On the end of a fixed tube in a pill drum, this part clamps a bearing's inner ring and gives the lid's cam lock something to hook behind. With z forward from the drum's centre, the tube is bored 45 and ends at z −6.5, the ring (50 to 55 across) at −6.7, and three M3 threads lie at radius 19, at 30°, 150° and 270°, faces at −4.2; a reed switch, 14 × 23 with M3 holes at (−3.5, 1) and (−3.5, 15), goes on the front, and a lid post 9.6 across reaches −11.5 at (3.7, 16). The cam, 30 long from the axis, 13 wide and 2 thick from −21.8, enters at 298°, turns with the lid to 310° and locks at 220°; a hand pulls the lid with 40 N, all must stay within radius 30 and z −31, and 100 a year are built.

The shape is a cup open to the rear. Its floor is 6 thick, with a spigot of 44.7 that centres in the tube and a shoulder that bears on the ring, which stands 0.2 proud and so is clamped before the tube is touched. Screws pass through the floor; two inserts in it hold the reed switch.

The rim is 4 thick and 54 across, so the 30 mm cam reaches through it. A slot 3.5 high lets the cam swing, and an opening to the rear lets it in. What remains between them is an arm of the rim, 5.7 high and joined at one end. The locked cam sits near that end: 40 N × 7 mm / 21.7 mm³ = 13 MPa. The slot's closed end also stops the lid from turning. Sintered PA12 forms the arm without supports or weak layers.

The model, in build123d:

```python
"""Core cap."""

import math
from build123d import *

DRUM_BACK = -38
PLAY, LEAD_IN = 0.3, 0.4  # between printed pieces
INSERT_D = 4
M3_CLEAR = 3.4
LID_TURN = 12
BARREL_L = 16
CAM_L, CAM_W, CAM_T, CAM_GRIP, CAM_PLAY = 30, 13, 2, BARREL_L + 0.2, 0.5
CAM_OPEN, CAM_TURN = 310, 90  # it locks the way that the lid would open, so that the end of its slot stops the lid
CAM_Z = DRUM_BACK + CAM_GRIP
WHEEL_FRONT = 2.3
PILOT_PLAY = 0.15
WEB_T = 2
BEARING_BORE = 50
BEARING_W = 7
BEARING_LAND = 2
BEARING_FRONT = WHEEL_FRONT - WEB_T
BEARING_BACK = BEARING_FRONT - BEARING_W
CORE_BORE_R = 22.5
CORE_SCREW_R = 19
CORE_SCREW_START = 30
CAP_R, CAP_T, CAP_SPIGOT_H, CAP_WALL, CAP_BACK = BEARING_BORE / 2 + BEARING_LAND, 4, 2, 4, -28
CAP_FRONT, CAP_FLOOR = BEARING_BACK + CAP_SPIGOT_H, BEARING_BACK - CAP_T
REED = (14, 23, 5.9)
REED_HOLES = 14
REED_Y = 8
REED_HOLE_X = -REED[0] / 4


def sin(angle):
    return math.sin(math.radians(angle))


def cos(angle):
    return math.cos(math.radians(angle))


def polar(r, angle):
    return r * cos(angle), r * sin(angle)


def spaced(r, count, start):
    """Points evenly round the drum's axis."""
    return [polar(r, start + 360 * k / count) for k in range(count)]


CORE_SCREWS = spaced(CORE_SCREW_R, 3, CORE_SCREW_START)
REED_SCREWS = [(REED_HOLE_X, REED_Y + side * REED_HOLES / 2) for side in (-1, 1)]
CUT = Mode.SUBTRACT


def level(points, z, turn=Location()):
    """Places at a height, for a list of x, y."""
    return [Pos(x, y, z) * turn for x, y in points]


def section(*points, plane=Plane.XZ):
    """A closed outline; on the default plane, r and z of a revolved feature."""
    with BuildSketch(plane) as sketch:
        with BuildLine():
            Polyline(*points, close=True)
        make_face()
    return sketch.sketch


def seat(d, depth):
    """A hole with a lead-in, down from each current place."""
    CounterSinkHole(d / 2, d / 2 + PLAY, depth, 90)


def cam_sweep(first, last, z):
    """The room that the lock's cam takes between two angles."""
    with BuildSketch(Plane.XY.offset(z)) as sketch:
        with Locations(Rot(0, 0, first), Rot(0, 0, last)):
            Rectangle(CAM_L, CAM_W + 2 * CAM_PLAY, align=(Align.MIN, Align.CENTER))
        Polygon((0, 0), polar(2 * CAM_L, first), polar(2 * CAM_L, last), align=None)
    return sketch.sketch


spigot, well = CORE_BORE_R - PILOT_PLAY, CAP_R - CAP_WALL
slot_back, slot_front = CAM_Z - CAM_PLAY, CAM_Z + CAM_T + 2 * CAM_PLAY
with BuildPart() as cap:
    revolve(section((0, CAP_FLOOR), (well, CAP_FLOOR), (well, CAP_BACK), (CAP_R - LEAD_IN, CAP_BACK), (CAP_R, CAP_BACK + LEAD_IN), (CAP_R, BEARING_BACK), (spigot, BEARING_BACK),
                    (spigot, CAP_FRONT - LEAD_IN), (spigot - LEAD_IN, CAP_FRONT), (0, CAP_FRONT)), Axis.Z)
    with Locations(*level(CORE_SCREWS, CAP_FRONT)):
        Hole(M3_CLEAR / 2, CAP_FRONT - CAP_FLOOR)
    with Locations(*level(REED_SCREWS, CAP_FRONT)):
        seat(INSERT_D, CAP_FRONT - CAP_FLOOR)
    extrude(cam_sweep(CAM_OPEN - CAM_TURN, CAM_OPEN, slot_back), amount=slot_front - slot_back, dir=(0, 0, 1), mode=CUT)  # the cam turns in this slot, in front of the arm
    extrude(cam_sweep(CAM_OPEN - LID_TURN, CAM_OPEN, CAP_BACK), amount=slot_back - CAP_BACK, dir=(0, 0, 1), mode=CUT)  # and comes out here

result = cap.part
```
